Background: in a pneumatic rehabilitation glove, two soft PVC bellows meet inside a rigid anchor on the finger. This part joins them and passes air from one to the next.

Measured from the middle of the part, on the bellows' axis:
- The bellows' cuffs are 4.8 mm long and end 5.7 mm either side of the middle. Their bores are 10.0 or 10.2 mm.
- Two upright arms of the holder, 8.6 mm long at the height of the axis, stand 4.8 mm either side of it. They take the axial thrust.
- Between them a 1.2 mm thick cradle has a round seat of 4.55 mm radius, with a slot 1.2 mm wide reaching 6.2 mm below the axis.
- The cover's roof is 6.4 mm above the axis. Its ends are at ±10.5 mm.

Requirements:
- Hold +1.4 and -0.6 bar without leaking, and up to 19 N of thrust.
- Do not throttle a supply that is 1.35 mm wide at its narrowest.
- Neither bellows may be fitted twisted.
- Quantity: 160,000 a year.

Sealing decides the shape. Each end is a nipple of 10.5 mm, growing to 10.6 at its root, so the cuffs stretch by 3 to 6 %. They are then solvent-bonded, which ABS allows with PVC.

I injection-mould the part with a slide at each end. The slides form the nipples all round, so no parting line crosses a seal. Their cores meet in the middle of the bore, where it narrows from 6.0 to 5.8 mm, still far wider than the supply.

Two flanges, 12.4 mm across and 1 mm thick, stand 9.2 mm apart. They straddle the 8.6 mm arms with 0.3 mm at each end and pass the thrust to them. They clear the roof by 0.2 mm.

The 9 mm waist rests in the cradle. A 1 mm fin below it drops into the slot and fixes the part's angle, so it serves as the mark for lining up both bellows. The nipples end at ±10.3 mm, just inside the cover.

The model, in build123d:

```python
"""Coupler."""

from math import radians, tan
from build123d import *

ANCHOR_L = 21
DRAFT = 0.6
LEAN = tan(radians(DRAFT))
CUFF_L = 4.8
NIPPLE_D, NIPPLE_L, SPOOL_WALL, FLANGE_D, WAIST_D, WAIST_BORE = 10.5, 4.7, 1, 12.4, 9, 6
FLANGE_AT = CUFF_L + 0.1 + SPOOL_WALL  # from the cover's end to the waist
WAIST_L = ANCHOR_L - 2 * FLANGE_AT
FIN_T = 1


def spool_outline(waist):
    """From the waist over the flange and the nipple, and back along the bore to the flange."""
    root, mouth, r = waist / 2 + SPOOL_WALL, waist / 2 + SPOOL_WALL + NIPPLE_L, NIPPLE_D / 2
    return [(waist / 2 - 0.05, WAIST_D / 2), (waist / 2, FLANGE_D / 2), (root, FLANGE_D / 2), (root, r + NIPPLE_L * LEAN), (mouth - 0.7, r), (mouth, r - 0.4),
            (mouth, r - SPOOL_WALL), (root, r - SPOOL_WALL - NIPPLE_L * LEAN), (root, WAIST_BORE / 2)]


def backward(points):
    return [(-x, r) for x, r in reversed(points)]


outline = [*spool_outline(WAIST_L), (0, WAIST_BORE / 2 - WAIST_L * LEAN), *backward(spool_outline(WAIST_L))]
waist = WAIST_L

with BuildPart() as part:
    with BuildSketch():
        Polygon(*outline, align=None)
    revolve(axis=Axis.X)
    with BuildSketch(Plane.XY.offset(0.2 - WAIST_D / 2)):
        Rectangle(waist + SPOOL_WALL, FIN_T)
    extrude(amount=(WAIST_D - FLANGE_D) / 2)

result = part.part
```
